- The upper arm of a small robot: joins the shoulder joint to the elbow joint on one axis.
- The joints' socket rims face each other, 134 mm apart.
- Shoulder socket: 82 mm bore, 8 mm deep, 88 mm outside.
- Elbow socket: 68 mm bore, 8 mm deep, 74 mm outside.
- Each socket has eight radial holes for countersunk M3 screws, 4.5 mm behind its rim, the first at 22.5°.
- Load: 56 N m of bending at peak. The ends may tilt against each other by no more than 0.05°.
- A 3.6 mm wire bundle runs through and must be easy to thread.
- Every gram loads the shoulder motor. 20 a year.

Stiffness for little mass means a large, thin tube. Between the joints it is 66 mm across with a 2.5 mm wall. At 56 N m the stress is 56,000 / 7,630 = 7 MPa, and the ends tilt by 56,000 × 134 / (70,000 × 252,000) = 0.0004 rad, or 0.024°, half of what is allowed.

Both ends flare at 35° to meet the sockets' outsides, 88 and 74 mm. The bore opens with the flare at the wide end and runs straight at 61 mm to the other, so wires slide through without a step to catch on.

The spigots are 7.7 mm long in 8 mm sockets. The tube thus seats on its shoulders alone, and the distance between the joints is set by one turned length. The spigot walls are at least 3.4 mm thick, which gives the radial M3 threads over six turns.

It is turned from thick-walled 6061 tube, then tapped.

CAD program (CadQuery, mm):

```python
"""Upper tube."""

import math
import cadquery as cq

UPPER_ARM = 244
UPPER_TUBE_D = 66
TUBE_WALL = 2.5
FLARE = 35
TUBE_RELIEF = 0.3  # a tube seats on its shoulder alone; its spigot ends this far from the socket's floor
BAND_T = 1
SPIGOT_L = 8
SOCKET_WALL = 4
SEAM_SCREW_Z = -4.5


class Size:
    """One size of arm joint. Its origin is on the seam; z runs to the cap and x into the branch."""

    def __init__(self, d, branch, seam_screws):
        self.branch, self.seam_screws = branch, seam_screws
        self.r = d / 2
        self.band_r, self.socket_r = self.r - BAND_T, self.r - SOCKET_WALL


SHOULDER = Size(d=90, branch=60, seam_screws=8)
ELBOW = Size(d=76, branch=50, seam_screws=8)
UPPER_TUBE_L = UPPER_ARM - SHOULDER.branch - ELBOW.branch
TUBE_SPIGOT_L = SPIGOT_L - TUBE_RELIEF


def turned(profile):
    """A profile of (r, z) revolved about z."""
    return cq.Workplane("XZ").polyline(profile).close().revolve(360, (0, 0, 0), (0, 1, 0))


def spigot_holes(s, z):
    """The radial screws of a seam."""
    hole = cq.Workplane("YZ", origin=(s.socket_r - 6, 0, z)).circle(3 / 2).extrude(6)
    return [hole.rotate((0, 0, 0), (0, 0, 1), 360 * (k + 0.5) / s.seam_screws) for k in range(s.seam_screws)]


def make_tube(d, length, first, second):
    """A link tube, flared at each end to a spigot for the sockets of those two joint sizes."""
    slope = math.tan(math.radians(FLARE))
    low, high = -TUBE_SPIGOT_L, length + TUBE_SPIGOT_L

    def end(s):
        run, spigot = (s.band_r - d / 2) / slope, s.socket_r - 0.02
        return [(spigot, -TUBE_SPIGOT_L), (spigot, 0), (s.band_r, 0), (s.band_r, 5), (d / 2, 5 + run)]

    far = [(r, length - z) for r, z in reversed(end(second))]
    tube = turned([(0, low), *end(first), *far, (0, high)])
    tube = tube.faces("<Z or >Z").edges().chamfer(0.5)
    tube = (
        tube.edges("%CIRCLE")
        .filter(lambda e: e.radius() > d / 2 + 1 and 1 < e.Center().z < length - 1)
        .fillet(4)
    )
    tube = tube.edges("%CIRCLE").filter(lambda e: abs(e.radius() - d / 2) < 0.01).fillet(6)

    # the bore widens into the first spigot
    inner, mouth = d / 2 - TUBE_WALL, first.socket_r - 5
    tube = tube.cut(turned([
        (0, low), (mouth, low), (mouth, 9), (inner, 9 + (mouth - inner) / slope), (inner, high), (0, high),
    ]))

    for hole in spigot_holes(first, SEAM_SCREW_Z) + spigot_holes(second, length - SEAM_SCREW_Z):
        tube = tube.cut(hole)
    return tube


result = make_tube(UPPER_TUBE_D, UPPER_TUBE_L, SHOULDER, ELBOW)
```
